A therapist steers a walking trainer by a cross handle behind its column. Two of these posts, 110 mm apart, carry the handle.

Distances run to the rear from the face of the column's tie plate:

- Tie plate: 8 mm steel with an 11 mm hole; an M10 x 25 screw comes through from the front.
- Column shell: its outer face is at 134 mm; its holes will be cut to suit the posts.
- Handle: flat oval tube, 20 mm thick and 440 long, with 2 mm wall. An M8 x 16 screw clamps its near wall to the post.
- A hand needs at least 65 mm between shell and handle.
- Load: 300 N pressed down on one end of the handle puts 750 N on the nearer post, in the middle of the tube.

The posts are touched and wiped daily. 120 a year.

A plain round bar does this job: 25 mm of 6061-T6, sawn to 210 mm and tapped at both ends. The length puts the handle 76 mm behind the shell.

The load acts 220 mm from the tie plate, so the foot of the post sees 750 N x 0.22 m = 165 N m. With the M10 hole in it, the section has 1.49 cm3, which gives 110 MPa. A 20 mm bar would reach about 224, close to yield.

The wide end face also helps the screw. If the post tips about its edge, the screw pulls with 165 / 0.0125 = 13 kN, so the M10 thread goes 20 mm deep into the aluminium. The handle's end needs less and has M8, 18 mm deep.

CAD program (CadQuery, mm):

```python
"""Handle post."""

import cadquery as cq

PITCH = {3: 0.5, 4: 0.7, 5: 0.8, 6: 1, 8: 1.25, 10: 1.5, 12: 1.5}
TAP_DRILL = {3: 2.5, 4: 3.3, 5: 4.2, 6: 5, 8: 6.8, 10: 8.5, 12: 10.5}
POST_D = 25
POST_L = 210


def tap(body, face, size, depth):
    """A blind tapped hole, drilled three pitches deeper than its thread."""
    return (
        body.faces(face)
        .workplane(origin=(0, 0, 0))
        .cboreHole(TAP_DRILL[size], size, depth, depth + 3 * PITCH[size])
    )


post = cq.Workplane("XY").circle(POST_D / 2).extrude(POST_L)
post = tap(post, "<Z", 10, 20)
post = tap(post, ">Z", 8, 18)

result = post
```
